Splashed ink and dust must stay out where a plastic cap meets the rim of a cast joint housing. The rim lies in a plane tilted by 26°, which crosses the barrel's axis 42 mm above the barrel's widest point. The barrel is 120 mm across there, and its side curves in along one arc to 114 mm at a height of 65 mm. The housing's wall is 4 mm thick. The cap's wall is 2.2 mm thick; its outer 1 mm runs on down as a lip that hides the seal, and behind the lip the cap stops 2.2 mm from the rim. Four M3 screws close the cap, which is opened now and then for service. Three seals go into each product, 2,400 a year.

A plastic cap on four small screws can't press a solid rubber seal evenly, so I mould this one in soft closed-cell foam. It is 3.3 mm high when free. In the 2.2 mm gap it is squeezed by 1.1 mm, a third of its height, which also takes up unevenness in the cap.

The tilted cut makes the rim an oval with slanted sides, so the gasket is moulded to that outline. A straight strip would need a joint and would have to be bent round by hand. Its outside follows the barrel 1 mm in, just behind the cap's lip.

The cap's wall presses only the outer 1.2 mm. A strip that narrow and 3.3 mm high would tip over, so the gasket is 3.2 mm wide and stands on the inner 3 mm of the rim.

The model, in FreeCAD:

```python
"""Large gasket. Closed-cell foam, squeezed by a third"""

import math
import FreeCAD as App
import Part
from FreeCAD import Vector

SLANT = 26
GASKET = 3.3
GASKET_WIDTH = 3.2
CAP_LIP = 1

# Round sizes are radii; z is the joint's axis and x its port's.
belly = 60  # the barrel at its widest
rim = 57  # the barrel and the port at their seams
nose = 65  # from the port's axis to the output end
top = 78  # the cap's face
parting = 42  # the slanted rim, on the axis


def barrel_radius(z):
    """A barrel's side is one arc, from its belly to the rim at its nose."""
    fall = belly - rim
    arc = (nose**2 + fall**2) / (2 * fall)
    return belly - arc + math.sqrt(arc**2 - z**2)


def gasket_section(inner):
    """The barrel from behind the cap's lip inward; inner is the inset of its bore."""
    side = lambda inset: [Vector(barrel_radius(z) - inset, 0, z) for z in (0, top / 2, top)]
    outside, inside = side(CAP_LIP), side(inner)
    return Part.Face(Part.Wire([
        Part.Arc(*outside).toShape(),
        Part.makeLine(outside[2], inside[2]),
        Part.Arc(*reversed(inside)).toShape(),
        Part.makeLine(inside[0], outside[0]),
    ]))


ring = gasket_section(CAP_LIP + GASKET_WIDTH).revolve(Vector(0, 0, 0), Vector(0, 0, 1), 360)

rim_normal = App.Rotation(Vector(0, 1, 0), -SLANT).multVec(Vector(0, 0, 1))
slab = Part.makeCylinder(2 * belly, GASKET, Vector(0, 0, parting), rim_normal)

gasket = ring.common(slab)

result = gasket
Part.show(result)
```
